Users read the cleaner level on a clear plastic tube in front of a washer's tank. The tube needs support and protection, and they need marks to read it by.

Heights count from the tank's feet, distances forward from its front wall, which is 1 mm stainless. The tube is 10 mm in diameter, upright, with its axis 28 mm from the wall. It rises from a fitting whose top is at 58 and ends, open, at 152. It goes in from above.

Levels: 8 L at 77.8, the least allowed; 10 L at 94.0; 12 L at 110.2; 14 L at 126.4, which is full. The tank overflows at 137, and that should still be visible. The lid's edge hangs in front of the wall down to 142.8, with a gap 38 mm wide at the tube. There are 50 mm free in front of the wall. Hands and buckets will knock against it, and wet gloves wipe it daily. 3,000 a year.

One folded channel can hold, guard and mark the tube. It is 1.5 mm 304, 30 mm wide and 88 high. Its top and bottom flanges are 40 mm deep and are welded to the tank by their ends, so a knock goes into the wall and not into the tube. Each flange has a 10.5 mm hole, 12 mm behind the face, that steadies the tube. The channel starts at 60, just over the fitting.

The face has a window 7 mm wide, narrower than the tube, so the tube can't be pushed out. It runs from 68 to 140 and shows everything from below the least level to above the overflow.

The marks are cut by the laser with the window, as cross slots 1.5 mm wide, and no wiping removes them. The least and the full level have 20 mm ticks; those at 10 and 12 L have 13 mm. Tumbling takes off the burrs.

The marks stand 12 mm in front of the tube's axis, so they read true only with the eye level with the liquid. To a user who looks down at 45° the level seems 12 mm too high, and 6.5 L passes for the least allowed 8 L. So the laser also engraves "read at eye level" in the face, as daily wiping would wear off a stuck label. The letters are 4 mm high and run upward, to the right of the window. The line is about 41 mm long; the long ticks leave 47 mm between them, and the short ones 8.5 mm to the guard's edge. It is 0.1 mm deep, enough to outlast the tumbling, and is given as a note in the program, not drawn. It warns but doesn't cure: whoever still looks down misreads the level as before.

The part in CadQuery (millimetres):

```python
"""Level scale. It holds and guards the sight tube; its long ticks are the least and the full fill. Origin: the middle of its face; y points up and z to the tank."""

import cadquery as cq

SKIN = 1.0  # the tank's front wall and bottom
FRAME_SHEET = 1.5  # the guard's sheet
G14 = 13.157
LOOSE = 0.5
TANK_L = 345
TANK_W = 360
TANK_FOOT = 12
FILL_MARKS = (8, 10, 12, 14)
BOSS_L = 12
LEVEL_D = 10
SCALE_W, SCALE_H, SCALE_D, SCALE_Z = 30, 88, 40, 104  # the guard's width, height and depth; its middle over the tank's feet
SCALE_SLOT, SCALE_TICK, SCALE_TICKS = (7, 72), 1.5, (20, 13, 13, 20)  # the window; a tick's width, and the length of each
LEVEL_ELBOW = (G14, LEVEL_D, 17, 17, 16, 26)
LEVEL_OUT = BOSS_L + LEVEL_ELBOW[4]


def make_channel(length, width, height, t):
    """A bent channel along x, open to +z."""
    inside = (
        cq.Workplane("XY", origin=(0, 0, t))
        .box(length, width - 2 * t, height, centered=(True, True, False))
        .edges("|X and <Z")
        .fillet(t)
    )
    return (
        cq.Workplane("XY")
        .box(length, width, height, centered=(True, True, False))
        .edges("|X and <Z")
        .fillet(2 * t)
        .cut(inside)
    )


def fill_height(litres):
    """Of the liquid, over the tank's feet."""
    return TANK_FOOT + SKIN + litres * 1e6 / (TANK_L * (TANK_W - 2 * SKIN))


# Not drawn: "read at eye level", laser engraved 0.1 deep in the outer face, in letters 4 high that run upward
# between the long ticks, to the right of the window as the user sees it.
window = cq.Workplane("XY").rect(*SCALE_SLOT).extrude(FRAME_SHEET)
for litres, length in zip(FILL_MARKS, SCALE_TICKS):
    window = window.union(
        cq.Workplane("XY")
        .center(0, fill_height(litres) - SCALE_Z)
        .rect(length, SCALE_TICK)
        .extrude(FRAME_SHEET)
    )

holes = (
    cq.Workplane("XZ")
    .center(0, SCALE_D - LEVEL_OUT)
    .circle((LEVEL_D + LOOSE) / 2)
    .extrude(SCALE_H, both=True)
)

guard = make_channel(SCALE_W, SCALE_H, SCALE_D, FRAME_SHEET).cut(holes).cut(window)

result = guard
```
